A catapult carriage pushes a drone forward by two fittings on its belly. This is the left one. Datum in mm: y aft of the body's leading edge, z up from the chord plane; the fitting is centred 235 from the centreline.

- The pusher's face slopes from y 448, z -37 up to the belly at y 472, about 47 degrees.
- It pushes forward with 750 N. The slope adds about 700 N upward.
- Inside the body, a post 41 wide stands on the skin from y 446 to 474 and takes the upward force. Its head comes through the body's back, where a fork on the carriage holds it down.
- The belly skin is 1 thick. It lies at z -25 at y 364, and at z -11 at y 472.
- The body's inside is open for work while the lug is fitted.
- It stays in the airstream all flight, so it must be light and slope at both ends.
- 150 a year, outdoors.

Only the rear of this lug works hard; the rest fairs it into the belly. So it is a ridge, 48 mm wide and 122 mm long, printed in PA12. It is hollow with walls of about 2 mm, and solid aft of y 446.

The solid heel lies right under the post, so the 700 N passes through in compression. The pusher bears on a triangle of roughly 840 mm². The full force of 1,030 N square to it makes 1.2 MPa.

The lug is bonded to the skin, with 0.1 mm for adhesive. The heel's footprint alone, about 26 × 48 mm, sees 0.6 MPa of shear from the forward push. Two tapping screws from inside, at y 385 and 435, hold the lug while the adhesive sets and back it up later. They bite into 9 mm solid columns with 2.3 mm pilot holes.

The model, in CadQuery:

```python
"""Left launch lug."""

import math
import cadquery as cq

JOINT, TIP = 550, 1650
# The body's and wing's outer shape. Rows: x, leading edge, trailing edge (None: on the straight line to the tip), height over and under the chord,
# nose radius, slope of the upper and of the lower face at the tail.
ROWS = [
    (0, 0, 570, 80, 40, 15, 0.24, 0.15),
    (130, 8, 563, 77, 39, 14, 0.24, 0.15),
    (220, 22, 550, 72, 37, 13, 0.235, 0.145),
    (305, 42, 529, 64, 34, 12, 0.225, 0.135),
    (390, 67, 502, 54, 29, 10, 0.21, 0.12),
    (475, 92, 468, 42, 22, 8, 0.19, 0.105),
    (520, 106, 451, 35, 18, 7, 0.175, 0.095),
    (560, 118, 443, 31, 15, 6, 0.165, 0.088),
    (606, 132, None, 28, 13, 5, 0.15, 0.08),
    (780, 184, None, 24.5, 10.5, 4, 0.125, 0.065),
    (1000, 250, None, 20.5, 9, 3.5, 0.125, 0.065),
    (1252, 325, None, 17, 7.5, 3, 0.125, 0.065),
    (1338, 353, None, 15.5, 7, 3, 0.125, 0.065),
    (1424, 388, None, 14, 6.5, 3, 0.125, 0.065),
    (1511, 428, None, 12, 6, 2.8, 0.125, 0.065),
    (1597, 475, None, 9.5, 5.3, 2.6, 0.125, 0.065),
    (TIP, 509, None, 8, 4.8, 2.5, 0.125, 0.065),
]
TAIL_LINE = (606, 448), (TIP, 609)
TAIL_EDGE = 0.6  # half the thickness of the trailing edge
TAIL_FLAT, TAIL_TAPER = 74, 0.022  # the flat faces ahead of it: their width at the joint, and its loss a mm of span
CREST = 0.38  # where each section has its full height, as a share of its curved part
BOND = 0.1  # bond line under a skin
LUG_X, LUG_W, LUG_Y, LUG_RIDGE = 235, 48, (350, 472), ((364, -42), (448, -37))
LUG_SCREWS = (385, 435)
POST_Y = (446, 474)


def along(line, x):
    """The y of a straight line in plan at x."""
    (x0, y0), (x1, y1) = line
    return y0 + (y1 - y0) * (x - x0) / (x1 - x0)


def between(rows, x):
    """A row's values at any x, on curves that pass through the rows and never overshoot them."""
    i = min(sum(r[0] <= abs(x) for r in rows), len(rows) - 1) - 1
    rate = lambda j, c: (rows[j + 1][c] - rows[j][c]) / (rows[j + 1][0] - rows[j][0])

    def slope(j, c):
        a, b = rate(j - 1, c) if j else 0, rate(min(j, len(rows) - 2), c)
        return 2 * a * b / (a + b) if a * b > 0 else 0

    h = rows[i + 1][0] - rows[i][0]
    t = (abs(x) - rows[i][0]) / h
    return [(1 + 2 * t) * (1 - t) ** 2 * rows[i][c] + t * (1 - t) ** 2 * h * slope(i, c) + t * t * (3 - 2 * t) * rows[i + 1][c] + t * t * (t - 1) * h * slope(i + 1, c) for c in range(1, len(rows[0]))]


def station(x):
    return between([(*r[:2], r[2] or along(TAIL_LINE, r[0]), *r[3:]) for r in ROWS], x)


def height(x, y, side):
    """The aerofoil: how far its upper (side 1) or lower (-1) face lies from the chord. A round nose runs into a flat tail."""
    lead, trail, top, bottom, nose, top_slope, bottom_slope = station(x)
    peak, slope = (top, top_slope) if side > 0 else (bottom, bottom_slope)
    flat = TAIL_FLAT - max(abs(x) - JOINT, 0) * TAIL_TAPER
    run = trail - flat - lead
    v, w = 1 - max(y - lead, 0) / run, 1 - CREST
    if v <= 0:
        return TAIL_EDGE + slope * (trail - y)
    a = TAIL_EDGE + slope * flat
    b = a / 2 + slope * run
    n = math.sqrt(2 * nose * run) - a - b
    c = (peak / math.sqrt(CREST) - a - b * w - n * w**7) / (w**2 - w**7)
    return math.sqrt(1 - v) * (a + b * v + c * v**2 + (n - c) * v**7)


def rise(x, y, side):
    return (height(x, y + 1e-4, side) - height(x, y - 1e-4, side)) / 2e-4


def level(x, y, depth=0, side=-1):
    """The z of the surface that lies depth under the outer face."""
    return side * (height(x, y, side) - depth * math.hypot(1, rise(x, y, side)))


def seat(x, y, side=-1):
    """A place on the outer face, with z pointing out."""
    out = cq.Vector(height(x - 0.5, y, side) - height(x + 0.5, y, side), -rise(x, y, side), side).normalized()
    return cq.Plane(cq.Vector(x, y, level(x, y, 0, side)), cq.Vector(1, 0, 0) - out * out.x, out)


def inside(depth, grow=2):
    """Over the lug's area in plan and grow round it: all that lies more than depth inside the lower face."""
    w, l, wires = LUG_W + 2 * grow, LUG_Y[1] - LUG_Y[0] + 2 * grow, []
    across, lengthwise = max(round(w / 20), 4), max(round(l / 12), 6)
    for i in range(across + 1):
        x = LUG_X + w * (i / across - 0.5)
        ys = [sum(LUG_Y) / 2 + l * (k / lengthwise - 0.5) for k in range(lengthwise + 1)]
        points = [cq.Vector(x, y, level(x, y, depth)) for y in ys]
        far = [points[-1], cq.Vector(x, ys[-1], 120), cq.Vector(x, ys[0], 120), points[0]]
        curve = cq.Edge.makeSpline(points, parameters=list(range(len(points))))
        wires.append(cq.Wire.assembleEdges([curve, *(cq.Edge.makeLine(p, q) for p, q in zip(far, far[1:]))]))
    return cq.Workplane(obj=cq.Solid.makeLoft(wires))


def rod_z(d, z0, z1, place):
    return cq.Workplane(place).workplane(offset=z0).circle(d / 2).extrude(z1 - z0)


(y0, y1), ((ya, za), (yb, zb)) = LUG_Y, LUG_RIDGE
lug_screws = [seat(LUG_X, y) for y in LUG_SCREWS]


def roof(wall):
    wires = []
    for y in (y0 - 3, y1 + 3):
        sides = [(x, y, level(x, y) + 1) for x in (LUG_X + LUG_W / 2 + 1.5 - 1.6 * wall, LUG_X - LUG_W / 2 - 1.5 + 1.6 * wall)]
        ridge = (LUG_X, y, za + (zb - za) * (y - ya) / (yb - ya) + 1.3 * wall)
        wires.append(cq.Wire.makePolygon([cq.Vector(*p) for p in (ridge, *sides)], close=True))
    solid = cq.Workplane(obj=cq.Solid.makeLoft(wires, True))
    for y, ridge, way in ((y0, (ya, za), 1), (y1, (yb, zb), -1)):  # the sloping ends; the catapult's carriage pushes on the rear one, which is solid, and its fork holds the launch post down
        out = cq.Vector(0, level(LUG_X, y) - ridge[1], ridge[0] - y).normalized() * way
        end = cq.Plane(cq.Vector(LUG_X, *ridge) + out * wall, cq.Vector(1, 0, 0), out)
        solid = solid.intersect(cq.Workplane(end).rect(400, 400).extrude(300))
    return solid


hollow = roof(2).cut(cq.Workplane(origin=(LUG_X, POST_Y[0], 0)).box(200, 200, 200, centered=(True, False, True)))
for place in lug_screws:
    hollow = hollow.cut(rod_z(9, -5, 30, place))

lug = roof(0).cut(hollow).cut(inside(-BOND, 8))
for place in lug_screws:
    lug = lug.cut(rod_z(2.3, -1, 9, place))

result = lug
```
